Behind each eye of a robot head a small carrier holds the eyeball and its lamp, and swings them ±25° sideways. One design must serve both eyes: 120 a year.

Datum: the eyeball's centre; -y is where the eye looks, z is up.
- The half eyeball has a pocket 9.2 mm wide that starts at y = -3.5, between z = -7 and 8.
- The lamp is a 5 mm LED that points forward from there. Its flange is 5.8 mm across and 1 mm thick, and its legs go out behind.
- The carrier turns on a 3 mm shoulder screw with an M2 thread, which comes up from below on the z axis. The support's top is at z = -7.2.
- A tie bar to the other eye pivots on an M2 shoulder screw at (0, 13), from above, on a face at z = 7.8.
- On one eye the servo's link pivots in the same way at (0, 20), and pushes sideways with up to 50 N: the servo stalls at 0.31 Nm on a 13 mm horn, which stands only 28° off the link's line when the eye is at one end of its swing.

The carrier is a block with a lever. The block is 9 mm wide and fills the eyeball's pocket, with 0.1 mm at each side for glue. Its underside at z = -7 runs 0.2 mm above the support.

The lever reaches back to both pivots. It is 7 mm wide and 4.8 mm thick. The link's 50 N acts 16 mm from the block, which is 800 N·mm, or about 20 MPa at the lever's root. PETG bears that, at about half its strength, when the layers lie in the lever's plane, so the hub is printed upside down, with the lever on the bed.

Screws this small would strip a printed thread, so heat-set M2 inserts take them: one below for the eye's pivot, and one above for each screw there. Both hubs have the hole for the servo's link, though only one uses it. That keeps it to one piece for both eyes.

A pocket 1 mm deep in front holds the LED's flange, and a 4 mm hole behind it lets the legs through.

CAD program (build123d, mm):

```python
"""Eye hub."""

from build123d import *

CUT = Mode.SUBTRACT
SLIDE = 0.2  # play of the LED's flange in its pocket, on the diameter
INSERT = {2: (3, 4), 3: (4, 5), 4: (5, 6)}  # heat-set inserts: diameter, length
EYE_HUB, EYE_TIE, EYE_LEVER, EYE_LEVER_Z = ((-4.5, 4.5), (-3.5, 4), (-7, 7.8)), 13, 20, 3
LED_FLANGE = (5.8, 1)


def across(way, at):
    """The sketch plane square to x (y, z), y (x, z) or z (x, y)."""
    return {"x": Plane.YZ.offset(at), "y": Plane.XZ.offset(-at), "z": Plane.XY.offset(at)}[way]


def block(xs, ys, zs, mode=Mode.ADD):
    with Locations([tuple(sum(span) / 2 for span in (xs, ys, zs))]):
        Box(*(abs(b - a) for a, b in (xs, ys, zs)), mode=mode)


def rounds(way, centres, d, start, end, mode=Mode.ADD):
    """Round bosses or holes along x, y or z."""
    with BuildSketch(across(way, start)) as section:
        with Locations(*centres):
            Circle(d / 2)
    extrude(section.sketch, amount=end - start, dir=getattr(Axis, way.upper()).direction, mode=mode)


def span(size, middle=0):
    return middle - size / 2, middle + size / 2


def at(point, way, x_way=None):
    """A place whose z points along way."""
    return Plane(Vector(point), x_dir=x_way, z_dir=way).location


def bores(places, d, start, end, mode=CUT):
    """Holes, or bosses, along the z of each place."""
    add([Solid.make_cylinder(d / 2, end - start, Plane.XY.offset(start)).moved(place) for place in places], mode=mode)


def insert_holes(places, size=3, more=1.5):
    bores(places, INSERT[size][0], -INSERT[size][1] - more, 0)


Z = Vector(0, 0, 1)
EYE_PIVOT, TIE_PIN, PAN_PIN = at((0, 0, EYE_HUB[2][0]), -Z), Pos(0, EYE_TIE, EYE_HUB[2][1]), Pos(0, EYE_LEVER, EYE_HUB[2][1])

xs, (front, back), (_, top) = EYE_HUB
with BuildPart() as hub:
    block(*EYE_HUB)
    block(span(7), (back, EYE_LEVER), (EYE_LEVER_Z, top))
    rounds("z", [(0, EYE_LEVER)], 7, EYE_LEVER_Z, top)
    rounds("y", [(0, 0)], LED_FLANGE[0] + SLIDE, front, front + LED_FLANGE[1], CUT)
    rounds("y", [(0, 0)], 4, front, back, CUT)
    insert_holes([TIE_PIN, PAN_PIN, EYE_PIVOT], 2, 2)

result = hub.part
```
